The far end of a linear axis needs an upright plate that holds the screw's thrust bearing and stops the slider. Datum: screw axis and the plate's inner face.

- Bed: 40 mm wide, its end face running from 30 to 50 mm below the axis. Only the bed may touch the machine. Two M5 x 16 screws at 40 mm below, 20 mm apart, need 8 mm of thread in the bed. Two 3 mm pins at 33.5 mm below, 27 mm apart, are pressed into this plate.
- Bearing: 22 mm across, 11 mm wide, entered from outside over a 0.1 mm shim; its outer ring's inner edge is at 19 mm. The 12 mm screw ends 1 mm inside the plate's inner face, against the bearing's inner ring; its 8 mm journal goes on through the bearing.
- Retainer: 2 mm thick, on the outer face level with the bearing. Four M3 x 8 screws on a 29 mm circle, two level with the axis and two 60° below them. It reaches 4.5 mm above the axis.

Tables pass 17 mm above the axis. Thrust is 400 N both ways, 1,200 N in a stall. The slider's face is 42 mm wide; 1,000 a year.

Thrust acts 40 mm above the foot screws, so the plate is a short, thick bracket. I mill it from 6061-T6 flat bar, 42 mm wide and 12 mm thick, and bore the bearing's seat. At 1,200 N the section through the screws' counterbores sees 48 N m / 597 mm³, about 80 MPa.

The seat is 11.1 mm deep for bearing and shim. That leaves a 0.9 mm lip with a 20 mm opening, bent to about 85 MPa in a stall. Both figures are well under the alloy's yield of about 276 MPa.

The top ends 15 mm above the axis, 2 mm under a passing table and 4 mm over the bearing. From 7 mm above the axis upward the plate is only 8 mm thick, which leaves the bearing's crown bare. The foot screws' heads sink 5 mm, and 9 mm of each screw enters the bed. The plate ends 0.5 mm above the bed's underside.

CAD program (CadQuery, mm):

```python
"""End plate."""

import math
import cadquery as cq

AXIS_Z = 50  # height of the screw's axis
EDGE = 0.4  # break of the outside edges
LEAD_IN = 0.5  # chamfer at the mouth of a seat
MOUTH = 0.2  # chamfer at the mouth of a screw hole
DRILL_POINT = 140
PITCH = {2.5: 0.45, 3: 0.5, 4: 0.7, 5: 0.8}
CLEARANCE = {2.5: 2.7, 3: 3.4, 4: 4.5, 5: 5.5}
BASE_H = 20
CORE_PITCH = 20  # the foot screws' holes in the bed
FOOT_SCREW = 5  # plate to bed
DOWEL = 3  # two ISO 2338 m6 pins set the plate true to the bed: pressed in the plate, sliding in the bed
DOWEL_PITCH = 27
DOWEL_Z = 16.5
DOWEL_PRESS = 0.01
END_PLATE_W = 42
END_PLATE_T = 8
END_PLATE_TOP = 15  # above the axis
END_PLATE_BACK_T = 12  # the plate is thicker below a step in its outer face, for the bearing and the thrust
END_PLATE_STEP = 7  # above the axis
FOOT_CBORE = 9.5
FOOT_SINK = 5
FOOT_GAP = 0.5  # the plate ends above the bed's underside, which alone bears on the machine
BEARING_D = 22
BEARING_W = 11  # its crown stands bare above the step behind the plate
BEARING_LIP_D = 20
SHIM_T = 0.1  # chosen at assembly, 0.1 to 0.25, so that the retainer just nips the outer ring
BEARING_SEAT_DEEP = BEARING_W + SHIM_T
RETAINER_CIRCLE = 29  # of its screws
RETAINER_ANGLES = (0, -60, -120, -180)
RETAINER_SCREW = 3
RETAINER_TAP_DEEP = 7
RETAINER_DRILL_DEEP = 8.5


def tap_drill(thread):
    return round(thread - PITCH[thread], 2)


def point_length(d):
    return d / 2 / math.tan(math.radians(DRILL_POINT / 2))


def hole_form(*steps, mouth=0.0, point=False):
    """A stepped hole from z = 0 down. steps: (diameter, depth); it may have a chamfered mouth and end in the drill's point."""
    first = steps[0][0] / 2
    outline, top = [(0, 0), (first + mouth, 0)], mouth
    for d, depth in steps:
        outline += [(d / 2, -top)] * (top > 0) + [(d / 2, -depth)]
        top = depth
    outline.append((0, -top - point * point_length(steps[-1][0])))
    return cq.Workplane("XZ").polyline(outline).close().revolve(360, (0, 0, 0), (0, 1, 0))


FOOT_HOLES = [(side * CORE_PITCH / 2, BASE_H / 2 - AXIS_Z) for side in (-1, 1)]
DOWEL_HOLES = [(side * DOWEL_PITCH / 2, DOWEL_Z - AXIS_Z) for side in (-1, 1)]
RETAINER_HOLES = [(RETAINER_CIRCLE / 2 * math.cos(math.radians(a)), RETAINER_CIRCLE / 2 * math.sin(math.radians(a))) for a in RETAINER_ANGLES]
PLATE_BOTTOM = FOOT_GAP - AXIS_Z


def retainer_hole():
    return hole_form((RETAINER_SCREW, RETAINER_TAP_DEEP), (tap_drill(RETAINER_SCREW), RETAINER_DRILL_DEEP), mouth=MOUTH, point=True)


def plate_blank(width, top, thick):
    """The plate before its step, seat and retainer holes, about the screw's axis: the inner face on z = 0, y up."""
    foot_hole = hole_form((FOOT_CBORE, FOOT_SINK), (CLEARANCE[FOOT_SCREW], thick), mouth=MOUTH).rotate((0, 0, 0), (1, 0, 0), 180)
    dowel_hole = hole_form((DOWEL - DOWEL_PRESS, thick), mouth=EDGE)
    plate = (
        cq.Workplane("XY", origin=(0, PLATE_BOTTOM, -thick))
        .box(width, top - PLATE_BOTTOM, thick, centered=(True, False, False))
        .edges("|Z")
        .chamfer(EDGE)
        .faces("|Z")
        .edges()
        .chamfer(EDGE)
    )
    for x, y in DOWEL_HOLES:
        plate = plate.cut(dowel_hole.translate((x, y, 0)))
    for x, y in FOOT_HOLES:
        plate = plate.cut(foot_hole.translate((x, y, -thick)))
    return plate


blank = plate_blank(END_PLATE_W, END_PLATE_TOP, END_PLATE_BACK_T)
seat = hole_form((BEARING_D, BEARING_SEAT_DEEP), (BEARING_LIP_D, END_PLATE_BACK_T), mouth=LEAD_IN).rotate((0, 0, 0), (0, 1, 0), 180)
screw_hole = retainer_hole().rotate((0, 0, 0), (0, 1, 0), 180)
top, step, face, back = END_PLATE_TOP, END_PLATE_STEP, -END_PLATE_T, -END_PLATE_BACK_T
step_cut = (  # the step, with both its edges broken
    cq.Workplane("YZ")
    .polyline([(step - EDGE, back), (top, back), (top, face + EDGE), (top - EDGE, face), (step, face), (step, back + EDGE)])
    .close()
    .extrude(END_PLATE_W, both=True)
)
plate = blank.cut(step_cut).cut(seat.translate((0, 0, back)))
for x, y in RETAINER_HOLES:
    plate = plate.cut(screw_hole.translate((x, y, back)))

result = plate
```
